Design the right-hand runner of a server's drive tray, which also has to keep the tray out of the wrong kind of bay. Taking the tray's middle, the drive's connector end and the underside of its steel pan as zero, the guide takes an outer face at 55 mm, between heights of 3.5 and 21.5 mm, has its wall at 55.3 mm, and carries three ribs, 1.8 mm wide and 4.6 mm apart about a height of 12.5 mm, with their tips at 54.3 mm, reaching forward to 15 mm. The pan's wall lies at 51.8 mm, and between heights of 12.5 and 17.5 mm it runs back to -1.1 mm as the drive's end stop; it has collars of 4.8 mm outside standing out 1.3 mm at 28.5 and 130.1 mm, 7.6 mm up, which are flared at 82 degrees under flat screw heads; at the front, at 154.8 mm, a 2.2 mm screw comes in 48 mm out and 12.5 mm up, and pulls with up to 50 N, beside a frame that ends at 45.3 mm with tongues, 1.2 mm thick, 4.5 mm high and flush with its front, to 47.3 mm at top and bottom. We need 200,000 a year.

The ribs decide the rear end. Three grooves, 2.2 wide and 1.2 deep, run 17.2 mm from the rail's end, so ribs in other places wedge against the tapered end 12 to 14 mm before the tray is home; how hard a push they withstand is to be tested. With the tray pushed 0.3 to the right, the ribs' tips still clear the grooves' floors by 0.2.

The rail is injection-moulded in PA6-GF30 V0, 3 thick, and parted at its inner face. Its end tapers on three faces as a lead-in. Countersunk seats take the flared collars; the rear one is a slot, 0.8 longer, for shrinkage and swelling. Recesses sink the screw heads below the running face.

At the front, a foot 3 thick reaches inward to 45.5, stepped for the frame's tongues. A boss behind it gives the screw 6.8 mm of depth in a 1.8 pilot hole, and the thick corner beside the boss is cored.

CAD program (CadQuery, mm):

```python
"""Right rail."""

from math import radians, tan
import cadquery as cq

DRAFT = 1
DRIVE_L, BAY_W = 147, 102
HOLE_YS, HOLE_UP, HOLE_D, HEAD_CONE = (28.5, 28.5 + 101.6), 6.35, 4, 82
PAN_T = 0.8
DRIVE_Z = PAN_T + 0.45  # the drive's base: its lower edges lie in the walls' bends, just above the floor
HOLE_Z = DRIVE_Z + HOLE_UP
PAN_OUT = BAY_W / 2 + PAN_T
COLLAR_H = 1.3
COLLAR_NECK = 0.5
FLARE_SLOPE = tan(radians(HEAD_CONE / 2))
RAIL_IN = 52
RAIL_OUT = 55
RAIL_LOW = 3.5
RAIL_TOP = 21.5
RAIL_LEAD = 6.5
RIGHT_REAR = -1.2
RAIL_MID = (RAIL_LOW + RAIL_TOP) / 2
NOTCH_W, NOTCH_DEEP = 8, RAIL_OUT - PAN_OUT - COLLAR_H
COLLAR_SEAT, SEAT_SLIP = HOLE_D + PAN_T + 0.1, 0.8  # the countersunk seats, of which the rear one is a slot
RAIL_SCOOP = [(135.5, 0), (147, 0), (147, RAIL_LOW + 1, 1), (142, RAIL_LOW + 3.5, 4), (135.5, RAIL_LOW + 3.5, 1)]
KEY_W, KEY_PITCH, KEY_DEEP, KEY_END = 2.2, 4.6, 1.2, 16  # only the ribs of the right kind of bay enter these grooves
LUG_IN, LUG_L, LUG_ZS = 1, 2.5, (18.5, 20.5)
FRAME_FRONT, FRAME_T = 154.8, 3
FOOT_X, TONGUE_L, TONGUE_T, TONGUE_H, FIT = 45.5, 2, 1.2, 4.5, 0.2  # the frame's tongues lap over the foot's front
SCREW_L = 9.5
END_SCREW_X = 48
FOOT_BOSS_Y, BOSS_D, PILOT_D = DRIVE_L + 1, 5, 1.8
FOOT_CORING = (50.5, 52.5), (FRAME_FRONT, FOOT_BOSS_Y + 1.5), (RAIL_MID - 1, RAIL_MID + 1)
EDGE_R = 0.6


def outline(corners):
    """A face through corners (u, v), or (u, v, radius) where they are rounded."""
    face = cq.Sketch().polygon([c[:2] for c in corners + corners[:1]])
    for u, v, radius in (c for c in corners if len(c) == 3):
        face = face.reset().vertices(cq.selectors.NearestToPointSelector((u, v, 0))).fillet(radius)
    return face.reset()


def block(xs, ys, zs, taper=0):
    """A block between two x, two y and two z; with taper, its sides draw in from the first y to the second."""
    return (
        cq.Workplane("XZ", origin=(0, ys[0], 0))
        .center(sum(xs) / 2, sum(zs) / 2)
        .rect(abs(xs[1] - xs[0]), abs(zs[1] - zs[0]))
        .extrude(ys[0] - ys[1], taper=taper)
    )


def around(middle, width):
    return middle - width / 2, middle + width / 2


def rail(rear, rise, lead):
    """A rail with its tapered end, recesses for the heads of the drive screws, seats for the pan's collars, and foot."""
    sink = COLLAR_H - COLLAR_NECK
    profile = outline([(rear, RAIL_LOW + rise, 0.5), (rear + RAIL_LEAD, RAIL_LOW, 5), (FRAME_FRONT, RAIL_LOW), (FRAME_FRONT, RAIL_TOP),
                       (rear + RAIL_LEAD, RAIL_TOP, 5), (rear, RAIL_TOP - 1)])
    piece = cq.Workplane("YZ", origin=(RAIL_IN, 0, 0)).placeSketch(profile).extrude(RAIL_OUT - RAIL_IN)
    piece = piece.cut(
        cq.Workplane("XY")
        .polyline([(RAIL_OUT - 1, rear), (RAIL_OUT, rear), (RAIL_OUT, rear + lead)])
        .close()
        .extrude(RAIL_TOP)
    )
    outside = cq.Workplane("YZ", origin=(RAIL_OUT, 0, 0))
    piece = piece.cut(
        outside.pushPoints([(y, HOLE_Z - NOTCH_W / 2) for y in HOLE_YS])
        .slot2D(2 * NOTCH_W, NOTCH_W, 90)
        .extrude(-NOTCH_DEEP)
    )
    piece = piece.cut(
        cq.Workplane("YZ", origin=(RAIL_OUT, 0, 0)).placeSketch(outline(RAIL_SCOOP)).extrude(-NOTCH_DEEP)
    )
    for y in HOLE_YS:  # pads lie on the pan's wall
        piece = piece.union(block((PAN_OUT, RAIL_IN), around(y, NOTCH_W), (RAIL_LOW, HOLE_Z + NOTCH_W / 2)))
    for d, deep, taper in ((COLLAR_SEAT + 2 * sink * FLARE_SLOPE, sink, HEAD_CONE / 2), (COLLAR_SEAT, COLLAR_H, 0)):
        piece = piece.cut(
            cq.Workplane("ZY", origin=(PAN_OUT + COLLAR_H, HOLE_YS[0], HOLE_Z))
            .slot2D(SEAT_SLIP + d, d, 90)
            .extrude(deep, taper=taper)
        )
        piece = piece.cut(
            cq.Workplane("ZY", origin=(PAN_OUT + COLLAR_H, HOLE_YS[1], HOLE_Z))
            .circle(d / 2)
            .extrude(deep, taper=taper)
        )

    # the foot and its screw boss
    foot = (
        cq.Workplane("ZY", origin=(RAIL_IN, FRAME_FRONT, RAIL_MID))
        .rect(RAIL_TOP - RAIL_LOW, 2 * FRAME_T)
        .extrude(RAIL_IN - FOOT_X, taper=DRAFT)
    )
    boss = (
        cq.Workplane("ZY", origin=(RAIL_IN, FRAME_FRONT, RAIL_MID))
        .placeSketch(cq.Sketch().rect(BOSS_D, 2 * (FRAME_FRONT - FOOT_BOSS_Y)).vertices().fillet(EDGE_R).reset())
        .extrude(RAIL_IN - FOOT_X, taper=DRAFT)
    )
    foot = foot.union(boss).cut(block((0, 2 * RAIL_OUT), (FRAME_FRONT, 2 * FRAME_FRONT), (0, 2 * RAIL_TOP)))
    piece = piece.union(foot)
    for zs in ((0, RAIL_LOW + TONGUE_H + FIT), (RAIL_TOP - TONGUE_H - FIT, 2 * RAIL_TOP)):
        piece = piece.cut(block((0, FOOT_X + TONGUE_L), (FRAME_FRONT - TONGUE_T, FRAME_FRONT), zs))
    return piece.cut(
        cq.Workplane("XZ", origin=(END_SCREW_X, FRAME_FRONT, RAIL_MID)).circle(PILOT_D / 2).extrude(SCREW_L)
    )


piece = rail(RIGHT_REAR, 1.5, RAIL_LEAD)
# lug above the pan's end stop, coring beside the screw boss, and three key grooves
piece = piece.union(block((RAIL_IN - LUG_IN, RAIL_IN), (RIGHT_REAR, RIGHT_REAR + LUG_L), LUG_ZS))
piece = piece.cut(block(*FOOT_CORING, DRAFT))
for i in (-1, 0, 1):
    piece = piece.cut(block((RAIL_OUT - KEY_DEEP, RAIL_OUT), (RIGHT_REAR, KEY_END), around(RAIL_MID + i * KEY_PITCH, KEY_W)))

result = piece
```
